The motor end of a 90 mm square gearbox needs a cover that closes the grease room and carries the motor plate. Distances run from its joint with the steel main housing, toward the motor.

- Main housing: 84.98 skirt, 13 long; O-ring 80 x 1.5 at its end; M5 threads, 12 deep, on a 92.5 circle, 31° off the flats' centre lines.
- A bearing's 80 mm outer ring ends at 14.
- Turning parts: 55 mm tail to 22, with a circlip sweeping 67 mm at 14 to 16.5; 30 mm hub, ground from 17.5 to 35.5; 48 mm clamp collar from 38.5 on.
- Seal 30 x 42 x 7, pressed in from the gear side.
- Motor plate: face at 35, bore 56; four M5 screws on a 69 circle, on the flats' centre lines, reaching 10 past the face.
- M6 screws on a 100 circle pass along the corners, with 10 mm heads.
- Motor reaction 42 Nm peak; coolant splash, IP65.
- 2,000 a year.

The motor's 42 Nm reaction is a light load, so aluminium 6061 will do and saves mass over steel. The piece is turned from a sawn blank with its seats bored in one chucking, then milled, drilled, tapped and anodised.

An 85 mm bore slides over the skirt. Its floor lies 14.15 mm deep, 1.15 mm beyond the skirt's end, which squeezes the O-ring by 23%. Behind it, a 74 mm relief clears the spinning circlip.

The outside is square with recessed corners for the mounting screws. The wall round the skirt is 1.9 mm there and 1 mm beside the M5 holes. Toward the motor it narrows to an 80 mm neck, so that the M5 heads can be reached beside it.

The plate's screws enter threads 12 mm deep. The holes are blind and stop 2.3 mm short of the relief's depth, so they open no path for grease. A 55.96 mm spigot centres the plate.

The model, in CadQuery:

```python
"""Rear housing. It squeezes an O-ring against the end of the main housing's skirt, and holds the input seal.

Heights count up from the gearbox's motor face; the joint with the main housing is at 57.5.
"""

from math import radians, tan
import cadquery as cq

FRAME = 90
BODY_D = 105.5
NECK_D = 80
RECESS_AT, RECESS_R = 29.5, 6.5  # corner recesses for the mounting bolts
PLATE_TOP = 22.5
NECK_TOP = 34
SEAM = 57.5
EDGE = 0.5
NECK_EDGE = 1.5
SLIP = 0.04
IN_SEAL_D = 42
IN_SEAL_Z = 27
GLAND_DEPTH = 1.15
SKIRT_D, SKIRT_Z = 85, 44.5
SKIRT_FLOOR = SKIRT_Z - GLAND_DEPTH
REAR_RELIEF_D, REAR_RELIEF_Z, TAIL_ROOM_D, REAR_FLOOR = 74, 40, 58, 34.5
SEAL_STOP_D, CLAMP_ROOM_D, CLAMP_ROOM_TOP, SPIGOT_D, SPIGOT_Z = 36, 48, 24, 56, 20
SCREW, SCREW_CLEAR, COUNTERBORE_D, SCREW_DEPTH = 5, 5.5, 9, 12  # 5 Nm, with threadlocker
BODY_CIRCLE = 92.5
BODY_SCREW_ANGLE = 31
BODY_SCREW_Z = 41
NECK_CIRCLE = 69
PITCH = {3: 0.5, 4: 0.7, 5: 0.8, 6: 1, 8: 1.25, 10: 1.5}
TAP_DRILL = {3: 2.5, 4: 3.3, 5: 4.2, 6: 5, 8: 6.8, 10: 8.5}
DRILL_POINT = 140


def round_step(d, z0, z1):
    """A turned diameter between two heights."""
    return cq.Workplane("XY", origin=(0, 0, z0)).circle(d / 2).extrude(z1 - z0)


def break_rims(part, size, *rims):
    """Chamfers the circular edges given as (diameter, height)."""

    def is_rim(edge):
        return any(
            abs(2 * edge.radius() - d) < 0.1 and (edge.arcCenter() - cq.Vector(0, 0, z)).Length < 0.01
            for d, z in rims
        )

    return part.edges("%CIRCLE").filter(is_rim).chamfer(size)


def drilled_depth(thread, depth):
    return depth + 3 * PITCH[thread]


def point_length(d):
    return d / 2 / tan(radians(DRILL_POINT / 2))


def tapped_hole(thread, depth):
    """The room of a blind tapped hole, from z = 0 up."""
    core, floor = TAP_DRILL[thread], drilled_depth(thread, depth)
    return (
        cq.Workplane("XZ")
        .polyline([
            (0, 0),
            (0, floor + point_length(core)),
            (core / 2, floor),
            (core / 2, depth),
            (thread / 2, depth),
            (thread / 2, 0),
        ])
        .close()
        .revolve(360, (0, 0, 0), (0, 1, 0))
    )


neck_plane = cq.Workplane("XY", origin=(0, 0, NECK_TOP))

recesses = (
    neck_plane.rarray(FRAME, FRAME, 2, 2)
    .rect(FRAME - 2 * RECESS_AT, FRAME - 2 * RECESS_AT)
    .extrude(SEAM - NECK_TOP)
    .edges("|Z")
    .fillet(RECESS_R)
)

housing = (
    neck_plane.rect(FRAME, FRAME)
    .extrude(SEAM - NECK_TOP)
    .intersect(round_step(BODY_D, NECK_TOP, SEAM))
    .cut(recesses)
    .faces("<Z")
    .edges()
    .chamfer(EDGE)
    .union(round_step(NECK_D, PLATE_TOP, NECK_TOP))
    .union(round_step(SPIGOT_D - SLIP, SPIGOT_Z, PLATE_TOP))
    .cut(round_step(CLAMP_ROOM_D, SPIGOT_Z, CLAMP_ROOM_TOP))
    .cut(round_step(SEAL_STOP_D, CLAMP_ROOM_TOP, IN_SEAL_Z))
    .cut(round_step(IN_SEAL_D, IN_SEAL_Z, REAR_FLOOR))
    .cut(round_step(TAIL_ROOM_D, REAR_FLOOR, REAR_RELIEF_Z))
    .cut(round_step(REAR_RELIEF_D, REAR_RELIEF_Z, SKIRT_FLOOR))
    .cut(round_step(SKIRT_D, SKIRT_FLOOR, SEAM))
)
housing = break_rims(housing, NECK_EDGE, (NECK_D, PLATE_TOP))
housing = break_rims(housing, EDGE, (SPIGOT_D, SPIGOT_Z), (IN_SEAL_D, REAR_FLOOR), (SKIRT_D, SEAM))

body_screws = neck_plane.polarArray(BODY_CIRCLE / 2, BODY_SCREW_ANGLE, 360, 4)
housing = housing.cut(body_screws.circle(COUNTERBORE_D / 2).extrude(BODY_SCREW_Z - NECK_TOP))
housing = housing.cut(body_screws.circle(SCREW_CLEAR / 2).extrude(SEAM - NECK_TOP))

plate_hole = tapped_hole(SCREW, SCREW_DEPTH).val()
plate_screws = (
    cq.Workplane("XY", origin=(0, 0, PLATE_TOP))
    .polarArray(NECK_CIRCLE / 2, 0, 360, 4)
    .eachpoint(lambda loc: plate_hole.moved(loc), useLocalCoordinates=True)
)
housing = housing.cut(plate_screws)

result = housing
```
